This piece closes each end of a cart frame and carries two swivel casters and two handle sockets. Datum: the casters' mounting face, midway between them; x points out of the cart, z up.

- Casters: swivel axes at (0, ±166), top plates 92 mm in x by 60 mm in y, four M8 bolts on 74 x 44 mm. Each bears up to 1,330 N.
- Deck: underside at z = 127, ending at x = 63. Its side skirts are 402 mm apart inside and reach down to z = 79, with 3 mm radii in the upper corners.
- Sockets: 34.5 mm wide, welded to a flat face at x = 63, centred on y = ±179, from z = 39 upwards. Each passes on a 182 N·m couple from its handle.
- An M6 screw, put in from inside at z = 60 behind each socket, locks the handle. A hand with a key must reach it from the side.

We build 3,000 carts a year with two each. They are painted after welding and used indoors.

One folded channel gives both the faces asked for: a level floor for the casters and an upright outer wall for the sockets. Its ends stay open, so a hand can reach the bolts and lock screws.

I use 3 mm S355. I fold it with a 6 mm inside radius, which any S355 of this thickness allows, so a floor 126 mm wide keeps about 109 mm flat, enough for the 92 mm plates. The outer wall gives each socket 88 mm of height to weld against, which spreads the handle's couple. The inner wall leans 5 degrees towards the cart's middle.

The length is 401 mm, to slip between the skirts, and 3 mm chamfers on the upper corners clear the deck's bends.

A turret punch makes the eight 9 mm bolt holes and taps the two M6 holes before folding. The wall gives only three turns of thread. The screw clamps nothing, but its hold when an end of the cart is lifted is to be tested.

CAD program (FreeCAD, mm):

```python
"""End channel."""

from math import cos, radians, sin

import FreeCAD as App
import Part
from FreeCAD import Vector

DECK_W = 406
DECK_Z = 266
PAN_T = 2
UNDER_Z = DECK_Z - PAN_T
CHANNEL_Z, CHANNEL_W, CHANNEL_T, CHANNEL_LEAN = 137, 126, 3, 5
CHANNEL_BEND = 6
CHANNEL_H = UNDER_Z - CHANNEL_Z
CHANNEL_SLOPE = (CHANNEL_H - CHANNEL_T * sin(radians(CHANNEL_LEAN))) / cos(radians(CHANNEL_LEAN))
SPAN = DECK_W - 2 * PAN_T - 1  # of all that lies between the skirts
CORNER = 3  # chamfers that clear the pan's bends
HOOP_R = 179
LOCK_D, LOCK_Z = 6, 197  # an M6 screw in the channel's wall behind each socket keeps the leg from lifting out
CASTER_Y = 166
BOLT_DX = 74
BOLT_DY = 44
BOLT_HOLE = 9


def bolt_places():
    """(x, y) of the eight caster bolts in a channel's floor, from its middle."""
    return [(i * BOLT_DX / 2, s * CASTER_Y + j * BOLT_DY / 2) for s in (-1, 1) for i in (-1, 1) for j in (-1, 1)]


lean = radians(CHANNEL_LEAN)
outer_r = CHANNEL_BEND + CHANNEL_T
right_x = CHANNEL_W / 2 - outer_r  # centres of the two bends, both at height outer_r
left_x = -CHANNEL_W / 2 + outer_r * (1 - sin(lean)) / cos(lean)
top_x = -CHANNEL_W / 2 - CHANNEL_SLOPE * sin(lean)  # outer top of the leaning wall


def bend(x, r, start, end):
    """Arc of radius r about a bend's centre at x, between two angles in degrees."""
    angles = [radians(a) for a in (start, (start + end) / 2, end)]
    return Part.Arc(*[Vector(x + r * cos(a), -SPAN / 2, outer_r + r * sin(a)) for a in angles]).toShape()


outer_right = bend(right_x, outer_r, 360, 270)
outer_left = bend(left_x, outer_r, 270, 180 + CHANNEL_LEAN)
inner_left = bend(left_x, CHANNEL_BEND, 180 + CHANNEL_LEAN, 270)
inner_right = bend(right_x, CHANNEL_BEND, 270, 360)

right_wall = Part.makePolygon([
    inner_right.Vertexes[-1].Point,
    Vector(CHANNEL_W / 2 - CHANNEL_T, -SPAN / 2, CHANNEL_H),
    Vector(CHANNEL_W / 2, -SPAN / 2, CHANNEL_H),
    outer_right.Vertexes[0].Point,
])
left_wall = Part.makePolygon([
    outer_left.Vertexes[-1].Point,
    Vector(top_x, -SPAN / 2, CHANNEL_SLOPE * cos(lean)),
    Vector(top_x + CHANNEL_T * cos(lean), -SPAN / 2, CHANNEL_H),
    inner_left.Vertexes[0].Point,
])
floor_bottom = Part.makeLine(Vector(right_x, -SPAN / 2, 0), Vector(left_x, -SPAN / 2, 0))
floor_top = Part.makeLine(Vector(left_x, -SPAN / 2, CHANNEL_T), Vector(right_x, -SPAN / 2, CHANNEL_T))

profile = Part.Wire(
    right_wall.Edges
    + [outer_right, floor_bottom, outer_left]
    + left_wall.Edges
    + [inner_left, floor_top, inner_right]
)
channel = Part.Face(profile).extrude(Vector(0, SPAN, 0))

corners = [e for e in channel.Edges if e.CenterOfMass.z > CHANNEL_H - 1 and e.Length < 2 * CHANNEL_T]
channel = channel.makeChamfer(CORNER, corners)

holes = [Part.makeCylinder(BOLT_HOLE / 2, CHANNEL_T + 2, Vector(x, y, -1)) for x, y in bolt_places()]
holes += [
    Part.makeCylinder(
        LOCK_D / 2, CHANNEL_T + 2, Vector(CHANNEL_W / 2 - CHANNEL_T - 1, y, LOCK_Z - CHANNEL_Z), Vector(1, 0, 0)
    )  # tapped
    for y in (-HOOP_R, HOOP_R)
]
channel = channel.cut(holes)

result = channel
Part.show(result)
```
